Engines differ in where their upper gearbox bolts are, and this part bridges the gap between such a bolt and a slotted steel plate on an engine stand. Measured from the engine bolt's axis, an M14 clamp bolt with 28 mm hardened washers must be able to sit anywhere from 65 to 105 mm away and press the part flat on the plate. The engine bolt, up to 12 mm thick, also passes through a steel standoff, 25 mm across, that is welded on. The engine pulls the standoff away from the plate with 5.75 kN when it hangs upright, and with somewhat more when it is turned diagonally. Two go on each stand, so 20,000 a year are needed.

This is a short cantilever that must slide on its clamp, so I make it a bar with a slot. The slot is 15 mm wide for the M14 bolt, with its end centres 62 and 108 mm from the engine bolt.

In 35 mm square bar, 10 mm of steel stays on each side of the slot. With the clamp at the far end and the engine upright the bending stress is 5,750 x 108/(20 x 35²/6) = 152 MPa, under half of yield, which leaves room for the diagonal case. A bar 20 mm thick would reach 466 MPa and yield. S355 carries the load as welded, without heat treatment.

The bar runs on to 128 mm, so its tail bears on the plate when the engine pries at the other end. The clamp bolt then sees 5,750 x 128/20 = 37 kN, which an M14 of class 8.8 can hold. The nose ends 22 mm from the centre of the 13 mm engine hole, leaving room to weld round the standoff. It is sawn, drilled and slot-milled in one set-up.

The part in FreeCAD (millimetres):

```python
"""Short arm."""

import FreeCAD as App
import Part
from FreeCAD import Vector

SLOT_W = 15
ARM_W, ARM_T, ARM_NOSE = 35, 35, 22  # square bar, stout enough for the rated engine upright or turned diagonally
SHORT_ARM = (62, 108, 128)
STANDOFF_BORE = 13


def make_slot(near, far):
    r = SLOT_W / 2
    wire = Part.Wire([
        Part.LineSegment(Vector(near, -r, 0), Vector(far, -r, 0)).toShape(),
        Part.Arc(Vector(far, -r, 0), Vector(far + r, 0, 0), Vector(far, r, 0)).toShape(),
        Part.LineSegment(Vector(far, r, 0), Vector(near, r, 0)).toShape(),
        Part.Arc(Vector(near, r, 0), Vector(near - r, 0, 0), Vector(near, -r, 0)).toShape(),
    ])
    return Part.Face(wire).extrude(Vector(0, 0, ARM_T))


def make_arm(near, far, tail):
    bar = Part.makeBox(ARM_NOSE + tail, ARM_W, ARM_T, Vector(-ARM_NOSE, -ARM_W / 2, 0))
    bore = Part.makeCylinder(STANDOFF_BORE / 2, ARM_T)
    return bar.cut(bore).cut(make_slot(near, far))


result = make_arm(*SHORT_ARM)
Part.show(result)
```
